Five air tubes, 4 mm outside and 2.5 mm inside, lead from a rehabilitation glove to a desk unit, and one connector must plug them all in by hand, only one way round. The unit has five bores of 5.7 mm at 8 mm pitch. Beside them are two openings, 9.2 mm high on one side and 6.2 mm on the other, whose outer walls are 47.4 mm apart and end in catch ledges 3 mm behind the unit's face. Each line carries up to 120 kPa or 60 kPa of suction and must seal by itself. The rooms can be damp, the plug is pulled at every session, and 2,000 are made a year.

Five ports must enter five bores together, so the pitch has to stay true. I mould the plug in acetal, which hardly swells in damp air and makes good springs.

Each port is 5.4 mm thick and 9 mm long, with a 4.2 mm groove for a 4 × 1 O-ring. The 5.7 mm bore leaves 0.75 mm for the 1 mm cord, a squeeze of nearly a quarter. At the rear, 3.3 mm barbs stretch the 2.5 mm tubes.

Air pushes the plug out with 5 × 0.12 MPa × 25.5 mm² = 15 N. Two side latches, 1.5 mm thick, hold it with 0.8 mm catches. They can move 1.1 mm before the stop face ends their travel. Entering the 47.4 mm opening bends them by 0.7 mm, 16 mm from their roots: 1.5 × 1.5 × 0.7 / 16² = 0.6% strain. One is 9 mm high and the other 6, and that is the key.

The ports have 0.8 mm fillets at the rear bar and behind the stop face, but none ahead of it. There, such fillets would be 6.1 mm thick at the face, and the 5.7 mm bores would stop the plug 0.2 mm short, which would use up the play of its catches. The catches lie 3.2 mm ahead of the stop face, because at exactly 3 mm they would have no play behind the ledges. Now they have 0.2 mm.

The bores are formed by pins from both ends that meet inside.

The model, in CadQuery:

```python
"""Hose plug. The ports point along +X, and the stop face, which meets the unit's face, lies at x = 16.

Of DIGITS, only the number and order of the names count here: each has one port.
"""

import math
import cadquery as cq

BARB_LENGTH, BARB_STEM, BARB_CREST, BARB_TIP, BARB_BORE = 7, 2.9, 3.3, 2.4, 1.1
DIGITS = ("little", "ring", "middle", "index", "thumb")
PORT_PITCH, PORT_D, PORT_LENGTH, PORT_BORE = 8, 5.4, 9, 2.2
GROOVE_D = 4.2
GROOVE_WIDTH = 1.4
GROOVE_AT = 5.5
PLUG_LENGTH, PLUG_WIDTH, PLUG_HEIGHT, PLUG_WALL, PLUG_DRAFT, PLUG_FILLET = 16, 42, 9, 1.8, 1, 0.8
LATCH_T, LATCH_TRAVEL, LATCH_HEIGHTS = 1.5, 1.1, (PLUG_HEIGHT, 6)
CATCH, CATCH_AT, CATCH_LENGTH, REAR_BAR_AT = 0.8, 3.2, 4, 1  # the unit's ledges lie at 3, which leaves the catches a play of 0.2


def lane(name):
    """The tube's place in the hose, counted from its middle."""
    return (len(DIGITS) - 1) / 2 - DIGITS.index(name)


def port_places():
    return [(0, lane(name) * PORT_PITCH, 0) for name in DIGITS]


def port_bore():
    end = PLUG_LENGTH + PORT_LENGTH
    return (
        cq.Workplane("XY")
        .moveTo(-BARB_LENGTH, 0)
        .lineTo(end, 0)
        .lineTo(end, PORT_BORE / 2 + 0.22)
        .lineTo(PLUG_WALL, PORT_BORE / 2)
        .lineTo(PLUG_WALL, BARB_BORE / 2)
        .lineTo(-BARB_LENGTH, BARB_BORE / 2 + 0.04)
        .close()
        .revolve(360, (0, 0, 0), (1, 0, 0))
    )


def port_body():
    """A port with its barb, which points toward -x from x = 0, for tube 4 x 2.5."""
    end, r = PLUG_LENGTH + PORT_LENGTH, PORT_D / 2
    ridge = 3 - BARB_LENGTH
    # blends into stop face and rear bar, but not ahead of the stop face, where the unit's bores begin
    collar, collar_r = PLUG_WALL - 0.3, r + 1
    rear = REAR_BAR_AT + (PLUG_WALL - collar) / 2
    front = PLUG_LENGTH - (PLUG_WALL + collar) / 2
    groove = PLUG_LENGTH + GROOVE_AT - GROOVE_WIDTH / 2
    return (
        cq.Workplane("XY")
        .moveTo(-BARB_LENGTH, 0)
        .lineTo(-BARB_LENGTH, BARB_TIP / 2)
        .lineTo(ridge, BARB_CREST / 2)
        .lineTo(ridge + 0.3, BARB_STEM / 2)
        .lineTo(0, BARB_STEM / 2)
        .lineTo(0, r)
        .lineTo(rear - PLUG_FILLET, r)
        .tangentArcPoint((PLUG_FILLET, PLUG_FILLET))
        .lineTo(rear, collar_r)
        .lineTo(rear + collar, collar_r)
        .lineTo(rear + collar, r + PLUG_FILLET)
        .tangentArcPoint((PLUG_FILLET, -PLUG_FILLET))
        .lineTo(front - PLUG_FILLET, r)
        .tangentArcPoint((PLUG_FILLET, PLUG_FILLET))
        .lineTo(front, collar_r)
        .lineTo(front + collar, collar_r)
        .lineTo(front + collar, r)
        .lineTo(groove, r)
        .lineTo(groove, GROOVE_D / 2)
        .lineTo(groove + GROOVE_WIDTH, GROOVE_D / 2)
        .lineTo(groove + GROOVE_WIDTH, r)
        .lineTo(end - 0.5, r)
        .lineTo(end, r - 0.5)
        .lineTo(end, 0)
        .close()
        .revolve(360, (0, 0, 0), (1, 0, 0))
    )


def latch_half(height):
    """Upper half of the latch on the +y side, drafted from the middle plane."""
    inside = PLUG_WIDTH / 2 + LATCH_TRAVEL
    outside, rear = inside + LATCH_T, REAR_BAR_AT
    catch, root = PLUG_LENGTH + CATCH_AT, rear + PLUG_WALL - 0.2
    bend = PLUG_FILLET + 0.3
    outline = (
        cq.Workplane("XY")
        .moveTo(rear + 0.4, inside - 1.5)
        .lineTo(root, inside - 1.5)
        .lineTo(root, inside - bend)
        .tangentArcPoint((bend, bend))
        .lineTo(catch + CATCH_LENGTH, inside)
        .lineTo(catch + CATCH_LENGTH, outside - 0.4)
        .lineTo(catch + 1, outside + CATCH)
        .lineTo(catch, outside + CATCH)
        .lineTo(catch, outside)
        .lineTo(rear + 0.4, outside)
        .close()
        .val()
    )
    inset = height / 2 * math.tan(math.radians(PLUG_DRAFT))
    top = outline.offset2D(-inset, "intersection")[0].moved(cq.Location((0, 0, height / 2)))
    return cq.Workplane(obj=cq.Solid.makeLoft([outline, top], True))


def plug_body():
    outside = PLUG_WIDTH / 2 + LATCH_TRAVEL + LATCH_T
    left, right = (latch_half(height) for height in LATCH_HEIGHTS)
    body = (
        cq.Workplane("XY")  # stop face and rear bar
        .moveTo(PLUG_LENGTH - PLUG_WALL / 2, 0)
        .rect(PLUG_WALL, PLUG_WIDTH)
        .moveTo(REAR_BAR_AT + PLUG_WALL / 2, 0)
        .rect(PLUG_WALL, 2 * (outside + CATCH))
        .extrude(PLUG_HEIGHT / 2, taper=PLUG_DRAFT)
        .union(left)
        .union(right.mirror("XZ"))
    )
    body = body.union(body.mirror("XY"))
    port = port_body()
    for place in port_places():
        body = body.union(port.translate(place))
    return body


bore = port_bore()
result = plug_body()
for place in port_places():
    result = result.cut(bore.translate(place))
```
